A gripper picks warm plastic sprues out of a mould, and its steel fingers need a replaceable gripping face. It must go on and come off from the front, with the finger still on the machine.

The finger's seat is 12 mm wide and 24.2 mm long, from a 1.2 mm step to the tip, whose corners are rounded to 3 mm. Three 4.5 mm holes at 8 mm pitch run through it, the middle one 12 mm from the tip. They are 3.5 mm deep, then open into 6.5 mm counterbores, 2.5 mm deep, at the open back of the finger.

Two of these faces meet when the gripper closes, each 3 mm from its seat. Each presses with 52 N, and friction alone carries the sprue. Expect oil mist and 70 °C. We need 1,000 a year.

Friction, oil and heat together point to a nitrile rubber. I choose the hydrogenated grade, HNBR, at 70 Shore A. At 1,000 a year a simple mould pays, and it lets pad and fastening be one piece.

The pad is 24 × 12 × 3 mm with 3 mm corners to follow the finger. Its gripping edges are rounded to 2.5 mm, so a sprue slides in instead of catching.

Three studs hold it. Each tip is 4.3 mm across and enters the 4.5 mm hole freely. The stud then widens to a 6.1 mm head, which squeezes through and snaps out in the counterbore. The neck is 3.3 mm long in a 3.5 mm hole, so it stays stretched and draws the pad tight. At 8.8 mm, plus that 0.2 mm of stretch, the studs end 3 mm behind the finger. They are pushed in first, then pulled home by their tips.

The mould parts through the studs' axes, so the heads are not undercut.

The model, in CadQuery:

```python
"""Pad. The origin lies on the finger's seat at the middle hole, 12 mm from the tip.

The studs point along +x, and y runs along the finger.
"""

import cadquery as cq

PAD_L, PAD_W, PAD_T = 24, 12, 3
STUD_COUNT, STUD_PITCH = 3, 8
STUD_GRIP = 3.5
PAD_CORNER_R, PAD_EDGE_R = 3, 2.5
STUD_NECK_D = 4.4
STUD_NECK_L = STUD_GRIP - 0.2  # stretched when fitted, so that the pad lies tight
STUD_HEAD_D, STUD_TIP_D, STUD_L, STUD_TIP_R = 6.1, 4.3, 8.8, 0.3

stud = (
    cq.Workplane("XY")
    .polyline([(0, 0), (STUD_L, 0), (STUD_L, STUD_TIP_D / 2), (STUD_NECK_L, STUD_HEAD_D / 2),
               (STUD_NECK_L, STUD_NECK_D / 2), (0, STUD_NECK_D / 2)])
    .close()
    .revolve(360, (0, 0, 0), (1, 0, 0))
    .faces(">X").edges().fillet(STUD_TIP_R)
)
studs = (
    cq.Workplane("XY")
    .rarray(1, STUD_PITCH, 1, STUD_COUNT)
    .eachpoint(lambda loc: stud.val().moved(loc))
)
pad = (
    cq.Workplane("YZ")
    .rect(PAD_L, PAD_W)
    .extrude(-PAD_T)
    .edges("|X").fillet(PAD_CORNER_R)
    .faces("<X").edges().fillet(PAD_EDGE_R)
    .union(studs)
)

result = pad
```
